The cam bends a thin ball bearing into an oval, which drives a strain wave gear. The bearing has a 20 mm bore when round and is 4 mm wide; its inner ring is 0.55 mm thick, and its cage comes in to a radius of 11.0 mm at the oval's short axis. The bearing must stand out of round by 0.28 mm on the radius. Through the cam's middle passes an 11 mm hub, against which the cam must be free to shift 0.1 mm each way. A flat washer lies on the front face. At the back, a coupling ring drives the cam with two opposite lugs, 2.99 mm wide and 1.0 mm high, between radii of 7 and 9.5 mm. Torque peaks at 0.24 N m, at 3,500 rpm in grease. Length is limited to 6.5 mm. Make 1,500 a year.

C45 is enough here: the bearing runs on its own rings, so nothing rolls on the cam. I turn the blank and mill the oval.

The oval's axes are 20.57 and 19.45 mm, which is 0.28 mm either side of a circle 0.01 mm over the bearing's bore, for a light press fit. The seat is 4.1 mm long, so the cam stands 0.1 mm proud and the washer lies on the cam and not on the bearing.

Behind the seat is a round shoulder of 21.2 mm. It backs the inner ring by 0.3 mm at the long axis and stays 0.4 mm clear of the cage at the short one. The bore is 11.2 mm, for the float.

A slot 3 mm wide and 1.1 mm deep runs right across the back, so one straight cut makes it. The lugs have 0.01 mm of play at the sides and 0.1 mm at the floor.

The part in FreeCAD (millimetres):

```python
"""Cam L. Carries the flexible bearing on an oval seat, against a shoulder. Cam, bearing, cup and ring are graded into sets."""

import FreeCAD as App
import Part
from FreeCAD import Vector

WAVE = 1  # modules by which the cam stands out of round, on the radius
FLOAT = 0.2  # play of the cam on the hub, taken up by the coupling
PRESS = 0.01  # the cam in its bearing, and the cup's boss in the output flange: light and graded
BREAK = 0.1  # a broken edge

edge = 0.4  # lead-in chamfers
# gears
module = 0.28
# wave generator
cam_d = 20
cam_proud = 0.1  # before the bearing's face
shoulder_d = 21.2
shoulder_t = 1.6
wave_w = 4
hub_d = 11
# Oldham coupling
slot_w = 3
slot_depth = 1.1

wave = WAVE * module
cam_seat = cam_proud + wave_w
cam_length = cam_seat + shoulder_t


def cam_section():
    """The turned blank; z = 0 on its front face."""
    bore_r = (hub_d + FLOAT) / 2
    shoulder_r = shoulder_d / 2
    corners = [
        (bore_r + BREAK, 0),
        (shoulder_r, 0),
        (shoulder_r, -cam_length + BREAK),
        (shoulder_r - BREAK, -cam_length),
        (bore_r + edge, -cam_length),
        (bore_r, -cam_length + edge),
        (bore_r, -BREAK),
    ]
    points = [Vector(r, 0, z) for r, z in corners]
    return Part.Face(Part.makePolygon(points + points[:1]))


def cam_oval():
    """Half axes of the bearing's seat: the long one along X."""
    r = (cam_d + PRESS) / 2
    return r + wave, r - wave


cam = cam_section().revolve(Vector(0, 0, 0), Vector(0, 0, 1), 360)

oval = Part.Ellipse(Vector(0, 0, -cam_seat), *cam_oval()).toShape()
seat = Part.Face(Part.Wire(oval)).extrude(Vector(0, 0, cam_seat))
around = Part.makeCylinder(shoulder_d, cam_seat, Vector(0, 0, -cam_seat)).cut(seat)
cam = cam.cut(around)

front_edges = [e for e in cam.Edges if isinstance(e.Curve, Part.Ellipse) and e.CenterOfMass.z > -edge]
cam = cam.makeChamfer(edge, front_edges)

# the slider's slot
slot = Part.makeBox(2 * shoulder_d, slot_w, slot_depth, Vector(-shoulder_d, -slot_w / 2, -cam_length))
cam = cam.cut(slot)

result = cam
Part.show(result)
```
